The survey boat needs a platform between its hulls, 5 a year, to carry winch and control box. Measure from the aft beam's centreline and the boat's middle.

- Two beams, 20 mm wide and 528 mm apart, with M5 bolts at ±138.
- Winch feet: M4 at x = 46 and 70, y = ±85; the foot angles cover y = 75 to 100.
- Winch trestle: M4 at x = 307, y = ±66, on posts 12 mm square.
- Control box, 162 × 240 mm, centred at x = 490: M4 at x = 440 and 548, y = ±111.

When the line snags, the feet press down with 160 N in all while the trestle pulls up with 110 N. Water drips from a reel above x = -37 to 259, and the box gives off heat underneath. The hulls' inner faces are 380 mm apart. Keep it light; it lives in rain and spray.

Everything stands on one level, so a flat board is enough, and a router cuts its outline, holes and openings in one setup. I take 8 mm plywood, painted against the water: light, stiff and kind to bolts under washers.

It is 596 × 304 mm. It starts flush with the aft beam's edge and keeps 11 mm of wood outside the beam bolts' holes.

Three openings save weight. The one under the reel, 270 × 144 mm, drains the drips and stops 3 mm short of the foot angles. The next, 64 × 160 mm, drains the space before the box. The third, 142 × 188 mm, gives the box air and leaves almost 15 mm of wood beside its screw holes.

The snag load bends the board most at the middle opening, where 144 mm of width remains. There 9.3 N·m gives about 6 MPa, which is low for plywood.

CAD program (build123d, mm):

```python
"""Deck. x runs ahead from 234 mm aft of the aft beam's centreline, y from the boat's middle and z up from the board's underside."""

from build123d import *

CLEAR = {2.5: 2.9, 3: 3.4, 4: 4.5, 5: 5.5}
BEAM_XS = (234, 762)
DECK_AFT, DECK_FORE, DECK_WIDTH, DECK_THICK, DECK_CORNER, DECK_BOLT_Y = 224, 820, 304, 8, 6, 138
DECK_OPENINGS = [(390, 270, 144), (594, 64, 160), (720, 142, 188)]  # x of the middle, length, width: drains under the reel and before the box, and air under the box
FRAME_Y = 100
BAR_AT = (541, 467)
POST_Y = 66
FOOT_X = 292
FOOT_PITCH = 24
FOOT_HOLE = 15
FOOT_HOLES = [FOOT_X - FOOT_PITCH / 2, FOOT_X + FOOT_PITCH / 2]
BOX_X = 724
BOX_FEET = [(x, y) for x in (-50, 58) for y in (-111, 111)]
CUT, ON_BED = Mode.SUBTRACT, (Align.CENTER, Align.CENTER, Align.MIN)


def pad(sketch, z0, z1, mode=Mode.ADD, on=Plane.XY):
    """Extrudes a sketch from z0 to z1 above a plane."""
    extrude(on.offset(z0) * sketch, amount=z1 - z0, dir=on.z_dir, mode=mode)


def block(length, width, z0, z1, at=(0, 0), corner=0, mode=Mode.ADD, on=Plane.XY):
    with BuildSketch() as sketch, Locations(at):
        RectangleRounded(length, width, corner) if corner else Rectangle(length, width)
    pad(sketch.sketch, z0, z1, mode, on)


def boss(d, z0, z1, at=((0, 0),), mode=Mode.ADD, on=Plane.XY):
    with Locations(*[on.location * Pos(x, y, min(z0, z1)) for x, y in at]):
        Cylinder(d / 2, abs(z1 - z0), align=ON_BED, mode=mode)


def hole(d, z0, z1, at=((0, 0),), on=Plane.XY):
    boss(d, z0, z1, at, CUT, on)


DECK_BOLTS = [(x, y) for x in BEAM_XS for y in (-DECK_BOLT_Y, DECK_BOLT_Y)]
FOOT_BOLTS = [(x, side * (FRAME_Y - FOOT_HOLE)) for side in (-1, 1) for x in FOOT_HOLES]
POSTS = [(BAR_AT[0], -POST_Y), (BAR_AT[0], POST_Y)]
UNDER_DECK = POSTS + [(BOX_X + x, y) for x, y in BOX_FEET]

with BuildPart() as deck:
    block(DECK_FORE - DECK_AFT, DECK_WIDTH, 0, DECK_THICK, ((DECK_FORE + DECK_AFT) / 2, 0), DECK_CORNER)
    for x, length, width in DECK_OPENINGS:
        block(length, width, 0, DECK_THICK, (x, 0), 20, CUT)
    hole(CLEAR[5], 0, DECK_THICK, DECK_BOLTS)
    hole(CLEAR[4], 0, DECK_THICK, FOOT_BOLTS + UNDER_DECK)

result = deck.part
```
